- Carries three flexible sweeping arms under a floor robot and joins them to the drive shaft. The owner changes it with one screw.
- Datum: floor z = 0 along the brush's axis, which leans 2° from upright, mm.
- Shaft: 4.6 square, tip at z 6.5, reaching up into a bearing 10.6 across whose end is at z 10.3. A 2.2 screw with a head 6.8 across and 2 high goes into it from below.
- Arms: 4 thick, axis at z 5.9, 120° apart. Each ends in an upright peg 5 across, z 3.8 to 8.7, at radius 7.2. They are straight out to radius 13.5, then bend.
- Torque: 0.02 N m running, 0.08 N m in a jam, at 350 rpm.
- Keep 2 clear of the floor. Carpet, hair, grit.
- 600,000 a year.

The hub has to drive, hold the arms against a tug and slide over carpet. Acetal is tough, wears slowly and grips the pressed-in pegs without cracking.

A square socket 3.5 mm deep takes the shaft. At 0.08 N m its corners see about 3 MPa. Below it a 1.8 mm web is clamped by the screw, whose head sits 0.3 mm inside a 7.2 mm well and so doesn't touch the floor.

Each arm drops in from above. Its 5 mm peg fits a round hole, and the arm leaves through a slot about 4 mm wide, so the peg can't be pulled outward. The closed floor under the peg stops it from falling out. It is 1.4 mm thick, and the hub's rounded edge thins it toward the peg's outer side. A 5 mm edge radius would leave only 0.13 mm there, too little to fill reliably or to stand wear, so the radius is 3 mm, which leaves 0.7 mm.

The hub is 25 mm across and its lowest face is at 2.4 mm, with a 3 mm radius round the edge to ride over carpet. The axis leans 2°, so the low side clears the floor by 2.1 mm. Between the three sockets it is hollowed from above, which keeps the walls even for moulding. It is gated on the rounded face.

CAD program (CadQuery, mm):

```python
"""Brush hub."""

import math
import cadquery as cq

DRAFT = 0.6
CLEAR = {2.2: 2.5, 2.5: 2.7, 2.9: 3.2}
PRESS = 0.08

BRUSH_HUB_R = 12.5
BRUSH_ARMS = 3

BRUSH_HUB_LOW = 2.4
BRUSH_HUB_TOP = 10
BRUSH_SQUARE = 4.6
BRUSH_SCREW_HEAD = 6.8
ARM_PHASE = 90
ARM_ROOT = 7.2
BRUSH_ARM_D = 4
ARM_Z = 5.9
ROOT_R = 2.5
ARM_ANGLES = [ARM_PHASE + k * 360 / BRUSH_ARMS for k in range(BRUSH_ARMS)]


def spun(*profile):
    """The profile (r, z) revolved about the upright axis."""
    return cq.Workplane("XZ").polyline(profile).close().revolve(360, (0, 0, 0), (0, 1, 0))


seat = BRUSH_HUB_LOW + 2.3

# a larger edge radius would thin the floors under the arms' pegs
hub = (
    spun((0, BRUSH_HUB_LOW), (BRUSH_HUB_R - 2.6, BRUSH_HUB_LOW), (BRUSH_HUB_R, BRUSH_HUB_TOP), (0, BRUSH_HUB_TOP))
    .faces("<Z")
    .edges()
    .fillet(3)
)

# pockets between the arms' sockets
pockets = (
    spun(
        (4.8, BRUSH_HUB_LOW + 1.8),
        (BRUSH_HUB_R - 3.8, BRUSH_HUB_LOW + 1.8),
        (BRUSH_HUB_R - 1.7, BRUSH_HUB_TOP),
        (4.6, BRUSH_HUB_TOP),
    )
    .faces("<Z")
    .edges(cq.selectors.RadiusNthSelector(-1))
    .fillet(1.5)
)
block = (
    cq.Workplane("XY", origin=(0, 0, BRUSH_HUB_LOW))
    .center(7, 0)
    .rect(14, 7.6)
    .extrude(BRUSH_HUB_TOP + 1 - BRUSH_HUB_LOW, taper=DRAFT)
)
for angle in ARM_ANGLES:
    pockets = pockets.cut(block.rotate((0, 0, 0), (0, 0, 1), angle))
hub = hub.cut(pockets)

# square for the shaft, widest at the top
square_depth = 3.5
square_top = BRUSH_SQUARE + 0.05 + 2 * square_depth * math.tan(math.radians(DRAFT))
hub = hub.cut(
    cq.Workplane("XY", origin=(0, 0, BRUSH_HUB_TOP))
    .rect(square_top, square_top)
    .extrude(-square_depth, taper=DRAFT)
)

# screw head and screw
head_r = (BRUSH_SCREW_HEAD + 0.4) / 2
head_depth = seat - BRUSH_HUB_LOW
head = cq.Solid.makeCone(
    head_r + head_depth * math.tan(math.radians(1)), head_r, head_depth, cq.Vector(0, 0, BRUSH_HUB_LOW)
)
hub = hub.cut(cq.Workplane(obj=head))
hub = hub.cut(cq.Workplane("XY", origin=(0, 0, seat)).circle(CLEAR[2.2] / 2).extrude(BRUSH_HUB_TOP - seat))

# arm sockets: a round root and a slot that widens slightly towards the top
low_r = BRUSH_ARM_D / 2 - 0.03
high_r = BRUSH_ARM_D / 2 + 0.03
slot_h = 5
sin_lean = (low_r - high_r) / slot_h
cos_lean = math.sqrt(1 - sin_lean**2)
slot = (
    cq.Workplane("YZ")
    .moveTo(-low_r * cos_lean, low_r * sin_lean)
    .threePointArc((0, -low_r), (low_r * cos_lean, low_r * sin_lean))
    .lineTo(high_r * cos_lean, slot_h + high_r * sin_lean)
    .lineTo(-high_r * cos_lean, slot_h + high_r * sin_lean)
    .close()
    .extrude(10)
)
socket = (
    cq.Workplane("XY", origin=(0, 0, -BRUSH_ARM_D / 2 - 0.1))
    .circle(ROOT_R - PRESS / 2)
    .extrude(5 + BRUSH_ARM_D / 2 + 0.1)
    .union(slot)
    .translate((ARM_ROOT, 0, ARM_Z))
)
for angle in ARM_ANGLES:
    hub = hub.cut(socket.rotate((0, 0, 0), (0, 0, 1), angle))

result = hub
```
